Inner frame of a bed actuator: it locates screw, worm gear, motor and outer tube. Datum: worm wheel's centre; x rearwards along the screw, y towards the motor, z up; mm.

- Tube: 35 square, 31 bore, ends at x −64; three bridges in its walls press inwards at x −84.
- Screw: Ø12 journal, x −65 to −57.
- Wheel Ø53 × 12 and damper Ø47 enter from the rear.
- Worm axis: z −30. Bush Ø12 × 8 from y −22. Motor face y 35.5, pilot Ø20, two M4 screws 42 apart.
- Rear plate and mount: x 16.5; 4.2 mm tapping screws at (y, z) ±21, 23 and ±24.5, −19; 3 mm dowels at ±19.5, −24.
- Release axle: Ø25.8, upright at x −42, rim top z 29.8.
- Four 1 mm wires run forward into the tube's lower motor-side corner.
- Limit board: lies in that corner, y 2.2 to 14.2, and ends at x −64.3; its switches reach up to z −6.7.
- Relay board: x 16.5; 2.9 mm tapping screws, 6.5 long, at (y, z) −12, −33.5 and 21, −33.5.
- Wrap spring: brakes the worm's Ø13 drum; its leg rises at x 7 to a hook at z −16.5, held in the motor flange.
- Clutch: up to Ø33, turns in the neck from x −57 rearwards.
- Front shell: its front wall bears on the neck's ribs at x −35.8.
- Loads: 3,430 N from the drive nut landing at x −88.5; 2,500 N pull on the rear screws; 280 N at the teeth.
- 20,000 a year.

Bores in three directions, wire passage and screw bosses in one piece point to injection moulding at 20,000 a year. PA6-GF30 gives the stiffness that the gear centres need.

- **Tooling:** the gear case opens rearwards for a core. One slide forms the worm housing from the motor side, another the axle's boss from above; each also forms the spigot's window on its side. A third, small slide opposite the motor forms the last window. The large rooms draft along their slides; the bearing seats are straight.
- **Front:** a square spigot enters the tube, with three windows for its bridges. Its end and six inner ribs meet the nut, so the landing load goes into the 3 mm neck wall.
- **Screw bearing:** a Ø12.2 bore, 6 mm long, steadies the journal.
- **Rear:** 3.4 mm pilots, 13 mm deep, take the tapping screws; the pull is 625 N each. One dowel has a round 3.1 mm hole. The other has a slot with 0.3 mm of float each way, since moulded hole spacing varies.
- **Wires:** a closed duct along the neck's lower diagonal keeps them off the turning clutch.

CAD program (CadQuery, mm):

```python
"""Chassis. Origin at the centre of the worm wheel."""

from math import acos, asin, atan2, cos, hypot, pi, radians, sin, sqrt, tan
import cadquery as cq

OVERRUN = 1.5
DRAFT, SLIGHT = 1, 0.6
TUBE_X = -266
TUBE_L = 202
TUBE_W = 35
TUBE_WALL = 2
BORE_W, BORE_R = TUBE_W - 2 * TUBE_WALL, 4
STAKE_XS = (-256, -84)
STAKE_W = 4.5
STAKE_L = 7
STAKE_TURNS = (0, 90, -90)  # top, near side and far side
SPIGOT_BORE = 25
NECK_X = TUBE_X + TUBE_L
ROD_THREAD = 18
SCREW_D = 12
TAIL_X = 16.5
NUT_X = -97
NUT_FLANGE = 7
STOP_RIBS, STOP_RIB_W = (27, 63, 117, 153, 207, 243), 2  # in nut and chassis; they meet end to end at the inner stop
SPIGOT_X = NUT_X + NUT_FLANGE + OVERRUN
MODULE = 1.25
CENTRES = 30
WORM_D = 9.6
WORM_OD = WORM_D + 2 * MODULE
MOTOR_Y = 35.5
MOTOR_PCD = 42
MOTOR_PILOT = 20
MOTOR_FLANGE_T = 5
WORM_BUSH_Y = -22
WORM_BUSH_D = 12
WORM_BUSH_L = 8
DRUM_D = 13
DRUM_Y = 16
WRAP_Y, WRAP_WIRE, WRAP_TURNS, WRAP_PITCH, WRAP_LEG, WRAP_BEND, WRAP_TANG = MOTOR_Y - 5, 1, 2, 1.05, 11.5, 2, 2
WRAP_R = (DRUM_D + WRAP_WIRE) / 2 - 0.04
CLUTCH_X = -45
PLATE_L = 12
SHANK_X = CLUTCH_X - PLATE_L
BUSH_FLANGE_T = 2
BEARING_X = TAIL_X + BUSH_FLANGE_T
RETAINER_T = 2
NECK_R, CASE_R, CASE_BORE, CASE_WALL, CASE_X = 22.5, 29.2, 54.2, 3, -11.5
CASE_END = BEARING_X - RETAINER_T
LUG_R = 4.2
LUG_PILOT = 3.4
LUG_DEPTH = 13
DOWEL_D = 3
LUGS = [(way * y, z) for y, z in ((21, 23), (24.5, -19)) for way in (-1, 1)]
DOWELS = [(way * 19.5, -24) for way in (-1, 1)]  # they set the rear mount, and so the worm gear's centres
DOWEL_HOLE, DOWEL_FLOAT = DOWEL_D + 0.1, 0.3  # the far dowel stands in a slot, and floats so far each way along the line of the two
DUCT_AT, DUCT_W, DUCT_H, MOUTH_AT, MOUTH_L = 21.8, 7.4, 4.4, 15, 8  # a closed duct for the wires, on the neck's far lower diagonal
WIRE_HOLE_X, WIRE_HOLE_Y, WIRE_HOLE_Z, WIRE_HOLE_D = -29, 16, -15.4, 7
PIVOT_X = -42
BOSS_D = 33
BOSS_TOP = 29.8
AXLE_D = 25.8
AXLE_RIM_D = 28
AXLE_RIM_Z = 28.3
SHELL_FRONT = -38
SHELL_WALL = 2.2
BOARD_T = 0.8
BOARD_Y = 2.2
BOARD_Z = -14
SWITCH_H = 6.5
SWITCH_TOP = BOARD_Z + BOARD_T + SWITCH_H
RELAY_BOARD_Y = -16
RELAY_BOARD_Z = -51.5
RELAY_SCREWS, RELAY_SCREW_D, RELAY_SCREW_L = [(4, 18), (37, 18)], 2.9, 6.5

slope = tan(radians(SLIGHT))


def spun(*corners, origin, axis):
    """A round body from the (station, diameter) corners of its section."""
    section = cq.Workplane(cq.Plane(origin, axis, (1, 0, 0))).polyline([(s, d / 2) for s, d in corners]).close()
    return section.revolve(360, (0, 0, 0), (1, 0, 0))


def drawn(width, height, radius, start, end, y=0, z=0):
    """A rounded rectangle extruded along x, narrowing toward the end by the draft angle."""
    outline = cq.Sketch().rect(width, height)
    if radius:
        outline = outline.vertices().fillet(radius).reset()
    plane = cq.Plane((start, y, z), (0, 1, 0), (end - start, 0, 0))
    return cq.Workplane(plane).placeSketch(outline).extrude(abs(end - start), taper=SLIGHT)


def disc(r, start, end, y=0, z=0, angle=SLIGHT):
    """A disc extruded along x, narrowing toward the end by the draft angle."""
    length = abs(end - start)
    cone = cq.Solid.makeCone(r, r - length * tan(radians(angle)), length, cq.Vector(start, y, z), cq.Vector(end - start, 0, 0))
    return cq.Workplane(obj=cone)


def turned(body, angle):
    return body.rotate((0, 0, 0), (1, 0, 0), angle)


def stake_windows(x):
    """Three windows in a spigot, which take the tube's bridges."""
    window = cq.Workplane("XY", origin=(x, 0, SPIGOT_BORE / 2 - 0.4)).box(STAKE_W + 0.1, STAKE_L, 6, centered=(True, True, False))
    return [turned(window, turn) for turn in STAKE_TURNS]


def spigot(root, tip):
    """The square sleeve that enters the tube, open at the board's corner."""
    corner = drawn(20, 20, 0, tip, root, BOARD_Y - 2.2 + 10, SWITCH_TOP + 0.9 - 10)
    return drawn(BORE_W - 0.1, BORE_W - 0.1, BORE_R, root, tip).cut(corner)


def mount_outline(x, inset):
    """The far half of the flange's outline at a station, drawn in by the inset."""
    r, dowel_r, blend = CASE_R - 0.2, DOWEL_D + 0.3, 2
    upper, lug, dowel = LUGS[1], LUGS[3], DOWELS[1]

    def fillet(at, radius, way):
        """The fillet beside a lug: its centre, and its bearings from the flange's centre and from the lug's."""
        far, a, b = hypot(*at), r + blend, radius + blend
        out = atan2(at[1], at[0])
        near = out + way * acos((a * a + far * far - b * b) / (2 * a * far))
        back = out + way * (pi - acos((b * b + far * far - a * a) / (2 * b * far)))
        return (a * cos(near), a * sin(near)), near, back

    f1, near1, back1 = fillet(dowel, dowel_r, -1)
    f2, near2, back2 = fillet(lug, LUG_R, 1)
    f3, near3, back3 = fillet(upper, LUG_R, -1)
    f4, near4, back4 = fillet(upper, LUG_R, 1)
    along = atan2(dowel[1] - lug[1], dowel[0] - lug[0])
    corner = along + asin((dowel_r - inset) / (LUG_R - inset))
    centre = (0, 0)
    arcs = [
        (centre, r - inset, -pi / 2, near1),
        (f1, blend + inset, near1 + pi, back1 + pi),
        (dowel, dowel_r - inset, back1, along + pi / 2),
        (lug, LUG_R - inset, corner, back2),
        (f2, blend + inset, back2 + pi, near2 + pi),
        (centre, r - inset, near2, near3),
        (f3, blend + inset, near3 + pi, back3 + pi),
        (upper, LUG_R - inset, back3, back4),
        (f4, blend + inset, back4 + pi, near4 + pi),
        (centre, r - inset, near4, pi / 2),
    ]
    outline = cq.Workplane("YZ", origin=(x, 0, 0)).moveTo(0, inset - r)
    for (y, z), radius, first, last in arcs:
        start, middle, end = [(y + radius * cos(a), z + radius * sin(a)) for a in (first, (first + last) / 2, last)]
        if (y, z) == lug:
            outline = outline.lineTo(*start)
        outline = outline.threePointArc(middle, end)
    return outline.close().val()


def mount():
    """The gear case's flange, whose lugs take the rear mount's screws and dowels."""
    r = CASE_R - 0.2
    half = cq.Solid.makeLoft([mount_outline(0, 0), mount_outline(CASE_END, CASE_END * slope)], True)
    return cq.Workplane(obj=half).mirror("XZ", union=True).intersect(drawn(3 * r, 2 * r - 0.6, 0, 0, CASE_END))


def duct(wall, start, end, inner=DUCT_AT - DUCT_H / 2):
    """The wires' duct from that radius outward, with a wall round it."""
    outer = DUCT_AT + DUCT_H / 2
    return turned(drawn(outer - inner + 2 * wall, DUCT_W + 2 * wall, 2 + wall, start, end, (inner + outer) / 2), -45)


def neck(r, start, end):
    return disc(r, start, end).union(duct(r - NECK_R + 2.7, start, end, MOUTH_AT))


WORM_AXIS = {"origin": (0, 0, -CENTRES), "axis": (0, 1, 0)}
PIVOT_AXIS = {"origin": (PIVOT_X, 0, 0), "axis": (0, 0, 1)}


def wire_hole():
    return cq.Workplane("XZ", origin=(WIRE_HOLE_X, WIRE_HOLE_Y, WIRE_HOLE_Z)).circle(WIRE_HOLE_D / 2).extrude(-60)


def hook_seat():
    """The slot in the motor flange that takes the wrap spring's leg."""
    half = WRAP_WIRE / 2
    inner, outer = WRAP_BEND - half - 0.05, WRAP_BEND + half + 0.3
    left, top = outer - (WRAP_BEND + WRAP_TANG + 1.3), WRAP_LEG + 1 - outer
    bottom = WRAP_Y + WRAP_TURNS * WRAP_PITCH - half - 0.1
    return (
        cq.Workplane(cq.Plane((WRAP_R - WRAP_BEND, bottom, WRAP_LEG - CENTRES), (1, 0, 0), (0, 1, 0)))
        .moveTo(left, -outer)
        .lineTo(outer, -outer)
        .lineTo(outer, top)
        .lineTo(inner, top)
        .lineTo(inner, 0)
        .threePointArc((inner * sqrt(0.5), -inner * sqrt(0.5)), (0, -inner))
        .lineTo(left, -inner)
        .close()
        .extrude(MOTOR_Y - bottom)
    )


def chassis_rooms():
    """What the core, the motor-side slide and the top slide hollow out."""
    step, floor, duct_end = CASE_X + CASE_WALL, NECK_X + CASE_WALL, WIRE_HOLE_X + WIRE_HOLE_D
    case = (
        disc(CASE_BORE / 2, CASE_END, step)
        .union(neck(NECK_R - CASE_WALL, step, floor))
        .cut(duct(2.3, floor, duct_end))
        .cut(duct(1.6, floor, NECK_X + MOUTH_L + 2, MOUTH_AT))
        .cut(disc(SCREW_D / 2 + 2.6, floor, SHANK_X - 1, angle=DRAFT))
        .union(cq.Workplane("YZ", origin=(NECK_X, 0, 0)).circle(SCREW_D / 2 + 0.1).extrude(SHANK_X - NECK_X))  # the screw's front bearing
    )
    bush_end, seat = WORM_BUSH_Y + WORM_BUSH_L, WORM_BUSH_D - 0.05
    worm = spun((MOTOR_Y, 0), (MOTOR_Y, MOTOR_PILOT + 0.1), (MOTOR_Y - 3, MOTOR_PILOT), (MOTOR_Y - 3, DRUM_D + 4.2), (DRUM_Y, DRUM_D + 3.4), (bush_end + 1.5, WORM_OD + 2), (bush_end, seat), (WORM_BUSH_Y, seat),
                (WORM_BUSH_Y, 9), (WORM_BUSH_Y - 1.5, 8.8), (WORM_BUSH_Y - 1.5, 0), **WORM_AXIS).union(hook_seat())
    bore, rim = AXLE_D + 0.2, AXLE_RIM_D + 0.3
    axle = spun((0, 0), (0, bore), (AXLE_RIM_Z - 1.5, bore), (AXLE_RIM_Z, bore + 1), (AXLE_RIM_Z, rim), (BOSS_TOP, rim), (BOSS_TOP, 0), **PIVOT_AXIS)  # lead-in for the seal, seat for the rim
    return case, worm, axle


def nut_room():
    """The nut's room in the spigot, between the stop ribs."""
    room = drawn(SPIGOT_BORE + 0.6, SPIGOT_BORE + 0.6, 3, SPIGOT_X, NECK_X)
    growth = (NECK_X - SPIGOT_X) * slope
    inner = ROD_THREAD / 2 + 0.7 - growth
    rib = drawn(10, STOP_RIB_W + 2 * growth, 0, NECK_X, SPIGOT_X, inner + 5)
    for turn in STOP_RIBS:
        room = room.cut(turned(rib, turn))
    return room


RELAY_BOSSES = [(RELAY_BOARD_Y + u, RELAY_BOARD_Z + v) for u, v in RELAY_SCREWS]

flange = MOTOR_Y - MOTOR_FLANGE_T
motor_flange = (
    cq.Workplane("XZ", origin=(0, MOTOR_Y, -CENTRES))
    .ellipse(MOTOR_PCD / 2 + 6.5, 17)
    .extrude(MOTOR_FLANGE_T + 1)
    .cut(
        cq.Workplane("XY")
        .polyline([(x, flange + (abs(x) - MOTOR_PCD / 2) * slope) for x in (-30, 0, 30)] + [(30, 0), (-30, 0)])
        .close()
        .extrude(2 * CENTRES, both=True)
    )
)

chassis = (
    neck(NECK_R, CASE_X, NECK_X)
    .union(spigot(NECK_X, SPIGOT_X))
    .union(spun((BOSS_TOP, 0), (BOSS_TOP, BOSS_D), (8, BOSS_D + 0.5), (8, 0), **PIVOT_AXIS))
    .union(disc(CASE_R, 0, CASE_X))  # gear case
    .union(mount())
)
rib = drawn(2.8, 5.4, 0, CASE_X, SHELL_FRONT + SHELL_WALL + 0.05, 0, NECK_R + 1.5)
for turn in (90, 180, -90):  # ribs, on whose ends the front shell bears
    chassis = chassis.union(turned(rib, turn))
chassis = chassis.union(spun((MOTOR_Y, 0), (MOTOR_Y, 23.4), (DRUM_Y, 22.6), (-13, 20), (-17, 18), (-24, 18), (-26, 14), (-26.5, 0), **WORM_AXIS))  # worm housing
for y, z in RELAY_BOSSES:
    chassis = chassis.union(disc(RELAY_SCREW_D + 0.3, 0, CASE_END, y, z))
chassis = chassis.union(motor_flange)

for room in chassis_rooms():
    chassis = chassis.cut(room)
chassis = chassis.cut(nut_room())
for window in stake_windows(STAKE_XS[1]):
    chassis = chassis.cut(window)
chassis = (
    chassis.cut(duct(0, NECK_X, NECK_X + MOUTH_L, MOUTH_AT))
    .cut(duct(0, NECK_X, WIRE_HOLE_X + WIRE_HOLE_D / 2 + 1))
    .cut(wire_hole())
    .cut(
        cq.Workplane("XZ", origin=(0, MOTOR_Y, -CENTRES))
        .pushPoints([(-MOTOR_PCD / 2, 0), (MOTOR_PCD / 2, 0)])
        .circle(2.25)
        .extrude(MOTOR_FLANGE_T + 1)
    )
)
for places, r, depth in ((LUGS, LUG_PILOT / 2, LUG_DEPTH), (DOWELS[:1], DOWEL_HOLE / 2, 10.5), (RELAY_BOSSES, 1.2, RELAY_SCREW_L - 1)):
    for y, z in places:
        chassis = chassis.cut(disc(r, CASE_END, CASE_END - depth, y, z))
dowel_slot = (
    cq.Workplane(cq.Plane((CASE_END, *DOWELS[1]), (0, 1, 0), (-1, 0, 0)))
    .slot2D(2 * DOWEL_FLOAT + DOWEL_HOLE, DOWEL_HOLE)
    .extrude(8, taper=SLIGHT)
)

result = chassis.cut(dowel_slot)
```
